- This piece closes the lower end of a subsea brush: it keeps the brush cores on their shaft and carries a plastic nose.
- Datum: the face on which the nose seats; up is positive.
- Shaft: a 29.9 mm stub reaches down to -19 mm. Its shoulder, and the end of the lowest core, are at +33 mm. The core's end face runs from 54 to 68 mm across.
- Nose: a socket of 44 mm bore, 43 mm deep, 66 mm across at its mouth.
- One 6 mm pin crosses nose, collar and stub at -10 mm.
- Load: 500 N sideways on the nose at -35 mm.
- The crew must get it off with a hammer and punch, after months in seawater.
- 20 a year.

A single pin has to release everything, so the collar has no thread to seize: it slides on the stub and into the nose. It is turned from 316 bar.

The upper part is 60 mm across and 33 mm long. That overlaps the core's end face by about 2.5 mm, enough to stop it, and stays inside the nose's 66 mm mouth.

Below the datum a spigot of 43.7 mm reaches 42 mm into the nose. The sideways load acts at 35 mm, so steel stands behind the plastic where it is pushed. The bore is 30 mm and 53 mm deep. It ends 1 mm below the stub, so the shoulder seats first, and the last 22 mm of the spigot stays solid. Lead-ins of 1 mm on spigot and bore help the pieces go together on deck.

The model, in build123d:

```python
"""End collar. Origin on the face that the nose seats on."""

from build123d import *

EDGE = 0.5  # broken edge
LEAD = 1  # lead-in
BRUSH_Z = 100
SHAFT_D = 60
STUB_BORE = 30
STUB_Z = 48
NOSE_L = 67
NOSE_BORE = 44
NOSE_SEAT_D = NOSE_BORE - 0.3
NOSE_SEAT_L = 42  # backs the nylon against a push from the side
END_COLLAR_L = BRUSH_Z - NOSE_L
STUB_DEPTH = BRUSH_Z - STUB_Z + 1
NOSE_PIN_D = 6
NOSE_PIN_Z = STUB_Z + 1.5 * NOSE_PIN_D


def band(d, z0, z1, bore=0):
    """Half the section of a round length between two heights, to be revolved about Z."""
    with BuildSketch(Plane.XZ, mode=Mode.PRIVATE) as half:
        with Locations((bore / 2, z0)):
            Rectangle((d - bore) / 2, z1 - z0, align=Align.MIN)
    return half.sketch


def rims(part, *places):
    """The round edges at each (diameter, height)."""
    circles = part.edges().filter_by(GeomType.CIRCLE)
    return [e for e in circles for d, z in places if abs(2 * e.radius - d) < 1e-3 and abs(e.arc_center.Z - z) < 1e-3]


def radial(angle, r, z):
    """A plane r out from the axis that faces outward, with its Y up."""
    return Plane(Rot(0, 0, angle) * Pos(r, 0, z) * Plane.YZ.location)


with BuildPart() as collar:
    revolve(band(SHAFT_D, 0, END_COLLAR_L))
    revolve(band(NOSE_SEAT_D, -NOSE_SEAT_L, 0))
    revolve(band(STUB_BORE, END_COLLAR_L - STUB_DEPTH, END_COLLAR_L), mode=Mode.SUBTRACT)
    chamfer(rims(collar, (NOSE_SEAT_D, -NOSE_SEAT_L), (STUB_BORE, END_COLLAR_L)), LEAD)
    chamfer(rims(collar, (SHAFT_D, 0), (SHAFT_D, END_COLLAR_L)), EDGE)
    with BuildSketch(radial(90, 0, NOSE_PIN_Z - NOSE_L)):
        Circle(NOSE_PIN_D / 2)
    extrude(amount=NOSE_BORE / 2, both=True, mode=Mode.SUBTRACT)

result = collar.part
```
